Between a massage robot's column and the white housing behind it there is a gap through which stays and cables show. Close it with something dark that draws no attention. It carries nothing and gets wiped down.

Measure x rearward from the cart's middle and heights from the floor. The housing is open toward the column: 176 wide outside, 2.5 thick, with lower corners of R22 and its underside at 280. Its front edge runs through x 211 at 280 high, 129 at 373, 76 at 511, 74 at 610 and 80 at 750. Behind that edge it widens to 182, over 60 mm at 610 high and over 32 mm at 308. There is room for a 10 mm overlap inside it.

The column must not be touched. It is 260 wide at 320 high, 182 at 580 and 198 at 717, and its back lies at x 141, 125 and about 135. Its foot flares: the back lies at about 160 at 283 high, and at 184 at 255. We build 200 a year.

A U of black ABS sheet does this without any tool. The curved edges are routed in the flat, since ABS melts under a laser and gives off poisonous fumes, and two hot bends then raise the cheeks.

The housing measures 171 mm inside. I make the U 170.8 wide, which leaves 0.1 mm a side for adhesive at the housing's front edge, and its bends follow the housing's lower corners. The housing widens behind that edge, so 10 mm inside, the gap is about 0.6 mm at the waist and 1 mm low down. The adhesive must therefore be a gap-filling one, good for 1 mm. Sheet of 2 mm is enough, since the housing holds it along its whole edge.

The cheeks run up to 790 and stay open at the top. Their rear edge follows the housing's front edge, 10 mm inside it, so there is always something to bond. Below 305 it runs straight down, and the floor of the U laps by only 5 mm. Their front edge follows the column instead. The cheeks are therefore about 63 mm wide near the floor of the U, where the housing's edge draws back from the column, 17 mm at the waist, and only 7 at the top, where the two skins nearly meet.

Being black through, the cut edges need no paint.

The part in OpenSCAD (millimetres):

```openscad
// Infill.

$fn = 96;

HOOD_WALL = 2.5;
BOND_LINE = 0.1;
MODULE_FRONT = [88, 22, [[280, 211], [308, 204], [336, 173], [373, 129], [427, 92], [511, 76], [610, 74], [750, 80], [820, 90]]];
MODULE_BACK = [[299, 250], [299, 335], [277, 615], [277, 880]];
INFILL = 2;
INFILL_HEEL = [161.5, 290];
INFILL_FRONT = [[305, 152], [335, 122], [380, 98], [440, 80], [520, 69], [610, 67], [700, 73], [745, 81.5], [790, 88.5]];
BACK_X = MODULE_BACK[len(MODULE_BACK) - 1][0];
STEPS = 240;

function slope(rows, k) =
    let (a = rows[max(k - 1, 0)], b = rows[min(k + 1, len(rows) - 1)])
    (b[1] - a[1]) / (b[0] - a[0]);

// The value at z of a smooth curve through rows [z, value].
function along(rows, z) =
    let (
        k = max([0, for (i = [0 : len(rows) - 2]) if (rows[i][0] <= z) i]),
        z0 = rows[k][0],
        a = rows[k][1],
        b = rows[k + 1][1],
        step = rows[k + 1][0] - z0,
        t = (z - z0) / step
    )
    a + t * t * (3 - 2 * t) * (b - a)
      + step * t * (1 - t) * ((1 - t) * slope(rows, k) - t * slope(rows, k + 1));

// Height, front x and rear x of the infill's cheeks, which lap 10 inside the rear module.
function infill_edges() =
    let (low = INFILL_FRONT[0][0], high = INFILL_FRONT[len(INFILL_FRONT) - 1][0])
    [for (k = [0 : STEPS])
        let (z = low + (high - low) * k / STEPS)
        [z, along(INFILL_FRONT, z), along(MODULE_FRONT[2], z) + 10]];

half = MODULE_FRONT[0];
corner = MODULE_FRONT[1];
rows = MODULE_FRONT[2];
edges = infill_edges();
bottom = rows[0][0];
inset = HOOD_WALL + BOND_LINE;

module section() {
    translate([0, bottom + 400])
        offset(r = corner - inset)
            square([2 * (half - corner), 800 - 2 * corner], center = true);
}

module sleeve() {
    rotate([90, 0, 90])
        linear_extrude(BACK_X)
            difference() {
                section();
                offset(delta = -INFILL) section();
            }
}

module side_profile() {
    polygon(concat(
        [for (e = edges) [e[1], e[0]]],
        [for (k = [len(edges) - 1 : -1 : 0]) [edges[k][2], edges[k][0]]],
        [[edges[0][2], bottom], [INFILL_HEEL[0], bottom], INFILL_HEEL]
    ));
}

intersection() {
    sleeve();
    rotate([90, 0, 0])
        linear_extrude(2 * half, center = true)
            side_profile();
}
```
